- Turns a valve's stem and carries its sliding handle rod.
- Heights are from the pipe axis; y is measured from the stem axis towards the knob.
- Stem: 9.9 mm square, corners rounded to 11.9 mm, from 40.5 to 55 mm high. It has a 5.6 mm spot at 50 mm, on the knob's side, for holding the hub down.
- Housing: 26 mm bore from 46 to 80 mm. Two lugs with tops at 46 mm carry the hub; their faces, 7.1 mm from the axis, stop it 90° apart. The body's flat is at 40.5 mm.
- Rod, 71 mm high: 9.9 mm shank; 13.9 mm collar, its back at y = -7.2 mm at rest. It must stop after 5 mm of pull.
- Spring round the shank, behind the collar: 12.6 mm outside, 12.7 mm long at rest, 32 N when pulled.
- The rod needs greasing from above, through a hole closed by an M8 x 1 plug 3.8 mm long.
- Loads: 13 N m to the stem, 18.3 N m from the rod. Up to 150 °C; 3,000 a year.

Nearly every surface is round or bored, so I turn the hub from 304 bar, 25.8 mm across, then cross-bore, mill, tap and broach it. Steel turns on steel here, so its skin needs anti-seize grease.

- **Socket:** 10 mm square and 15 mm deep, 1 mm more than the stem uses. The 10.3 mm pilot runs 3 mm further for the broach's chips.
- **Tang:** two flats leave 14 mm, with 0.1 mm to each lug. The shoulder above them rests on the lugs.
- **Cross bore:** three steps. The 14 mm bore guides the collar and ends where 5 mm of pull is used up. The 13.2 mm bore houses the spring and seats it at y = 5.5 mm. The last 6 mm or so, at 10 mm, guides the shank.
- **Set screw hole:** M5, aimed at the stem's spot.
- **Greasing hole:** M8 x 1, from the crown into the cross bore. Its 4 mm of depth keeps the plug off the rod.

The part in FreeCAD (millimetres):

```python
"""Hub. Stem along z, z = 0 on the pipe's axis, rod along y."""

import math
import FreeCAD as App
import Part
from FreeCAD import Vector

EDGE = 0.3
FLAT_Z, ROD_Z, TOP_Z = 40.5, 71, 80
LUG_Z, SCREW_Z = 46, 50
SQUARE = 10
HOUSING_BORE = 26
HUB_D, HUB_TOP, CROWN_D = 25.8, 82, 18
TANG_W, HUB_Z = 14, FLAT_Z + 0.5
PILOT_D, PILOT_MOUTH, SOCKET_DEEP, PILOT_DEEP = 10.3, 11.6, 15, 18
PILOT_POINT = PILOT_D / 2 / math.tan(math.radians(70))
COLLAR_BORE, SPRING_BORE, ROD_BORE, GUIDE_MOUTH, SPRING_SEAT = 14, 13.2, 10, 10.8, 5.5
ROD_PLAY, PULL = 0.1, 5
COLLAR_D, COLLAR_L = COLLAR_BORE - ROD_PLAY, 4
COLLAR_FRONT = -math.sqrt((HOUSING_BORE / 2) ** 2 - (COLLAR_D / 2 - EDGE) ** 2)  # it rests on the housing's bore
COLLAR_BACK = COLLAR_FRONT + COLLAR_L
PLUG_D = 8
PLUG_MOUTH = 8.8
SCREW_D = 5
X, Y, Z = Vector(1, 0, 0), Vector(0, 1, 0), Vector(0, 0, 1)

r, pilot, pilot_top = HUB_D / 2, PILOT_D / 2, HUB_Z + PILOT_DEEP
mouth = PILOT_MOUTH / 2 - pilot
points = [(pilot + mouth, HUB_Z), (r - 2 * EDGE, HUB_Z), (r, HUB_Z + 2 * EDGE), (r, TOP_Z), (CROWN_D / 2, HUB_TOP),
          (0, HUB_TOP), (0, pilot_top + PILOT_POINT), (pilot, pilot_top), (pilot, HUB_Z + mouth)]
profile = Part.Face(Part.makePolygon([Vector(x, 0, z) for x, z in points + points[:1]]))
# The seam starts at 45 degrees, where the flats and the socket's corner clear it from the chamfers
hub = profile.rotated(Vector(), Z, 45).revolve(Vector(), Z, 360)

# Two flats leave the tang
for y in (TANG_W / 2, -TANG_W / 2 - HUB_D):
    hub = hub.cut(Part.makeBox(HUB_D, HUB_D, LUG_Z, Vector(-HUB_D / 2, y, 0)))
hub = hub.cut(Part.makeBox(SQUARE, SQUARE, SOCKET_DEEP, Vector(-SQUARE / 2, -SQUARE / 2, HUB_Z)))

# Stepped cross bore: the first step ends the pull, the second seats the spring, and the rest guides the rod
for d, end in ((COLLAR_BORE, COLLAR_BACK + PULL), (SPRING_BORE, SPRING_SEAT)):
    hub = hub.cut(Part.makeCylinder(d / 2, 2 * HUB_D, Vector(0, end, ROD_Z), -Y))
seat = Vector(0, SPRING_SEAT, ROD_Z)
hub = hub.cut(Part.makeCylinder(ROD_BORE / 2, HUB_D, seat, Y))
hub = hub.cut(Part.makeCone(GUIDE_MOUTH / 2, ROD_BORE / 2, (GUIDE_MOUTH - ROD_BORE) / 2, seat, Y))
hub = hub.cut(Part.makeCylinder(SCREW_D / 2, HUB_D, Vector(0, 0, SCREW_Z), Y))

# Greasing hole, closed by the plug
top = Vector(0, 0, HUB_TOP)
hub = hub.cut(Part.makeCylinder(PLUG_D / 2, HUB_TOP - ROD_Z, top, -Z))
hub = hub.cut(Part.makeCone(PLUG_MOUTH / 2, PLUG_D / 2, (PLUG_MOUTH - PLUG_D) / 2, top, -Z))

result = hub
Part.show(result)
```
